Two safety scanners look out through a slot round the nose of a driverless truck, and this part roofs the slot. Positions run from the truck's centre line and its bulkhead, forwards. The scanners stand 345 mm out and 305 forwards, with windows 50 mm in diameter that end 174 mm above the floor. The part lies on the top edge of a wall 9.5 mm thick, 180.5 mm above the floor, whose outer face runs from 360 out, 145 forwards, through 357 / 215 to 190 / 358 and straight across. The truck's side plates begin where the wall ends, at 145, and rise past the part. The skirt stands on the part at 190 mm. When the bumper is pushed home, its face lies 464 forwards out to 202, then slants to 466 / 335; the part stays inside that. It bears a fitter's foot, 1 kN at its edge. 200 a year.

The roof must shield the windows from knocks without blocking their view, so it is one flat plate with nothing hanging below it. It is laser-cut from 9.53 mm S235, which exactly fills the height between wall and skirt.

Its outline runs 458 mm forwards at the front and 408 out at the sides, with a slanted edge between. That overhangs each window by at least 38 mm and stays 6 mm behind the pushed-in bumper. The front corners have a 30 mm radius. At the back the part ends at 146, 1 mm short of the side plates.

The inner edge follows the wall 11.5 mm inside its outer face. The plate thus rests on the wall's full thickness with 2 mm to spare, which leaves a ledge for the weld and the middle open for the drive unit.

A foot does most at the corner beside a scanner, about 130 mm from the wall. Spread over 200 mm of width it gives 43 MPa.

CAD program (build123d, mm):

```python
"""Upper guard. Origin: on the truck's centre line at the bulkhead, on the plate's underside; forwards is -y."""

import math
from build123d import *

T10 = 9.53
SIDES = (-1, 1)


def tan(angle):
    return math.tan(math.radians(angle))


def pairs(*spots):
    """Each spot and its mirror image across x = 0."""
    return [(s * x, y) for x, y in spots for s in SIDES]


def symmetric(*right):
    """An outline from its right half."""
    return [*right, *((-x, y) for x, y in reversed(right))]


HALF, TOE = 368, 3  # the sides close in towards the nose
SIDE_Y = (-145, 35)
SKIRT_BEND_R = 16
TOE_WALL = ((352, -215), (190, -358))  # behind the scanners' slot
GUARD = ((185, -458), (408, -348))
GUARD_R = 30


def holes(diameter, spots):
    """Round holes in the sketch that is open."""
    with Locations(*spots):
        Circle(diameter / 2, mode=Mode.SUBTRACT)


def round_off(sketch, radius, *spots):
    """Fillets the corners of the sketch that lie at these spots."""
    fillet([v for v in sketch.vertices() if any(math.dist((v.X, v.Y), p) < 0.5 for p in spots)], radius)


TOE_PATH = symmetric((-HALF - SIDE_Y[0] * tan(TOE), SIDE_Y[0]), (-HALF - TOE_WALL[0][1] * tan(TOE), TOE_WALL[0][1]), (-TOE_WALL[1][0], TOE_WALL[1][1]))
inset = T10 + 2
drilled = ()

back = SIDE_Y[0] - 1
with BuildPart() as plate:
    with BuildSketch() as s:
        Polygon(*symmetric(*GUARD, (GUARD[1][0], back)), align=None)
        round_off(s, GUARD_R, *pairs(*GUARD))
        round_off(s, 12, *pairs((GUARD[1][0], back)))
        with BuildSketch(mode=Mode.SUBTRACT) as room:
            Polygon((-HALF, 0), *TOE_PATH[1:-1], (HALF, 0), align=None)
            round_off(room, SKIRT_BEND_R + T10, *TOE_PATH[1:-1])
            if inset:
                offset(amount=-inset)
        for diameter, spots in drilled:
            holes(diameter, spots)
    extrude(amount=T10)

result = plate.part
```
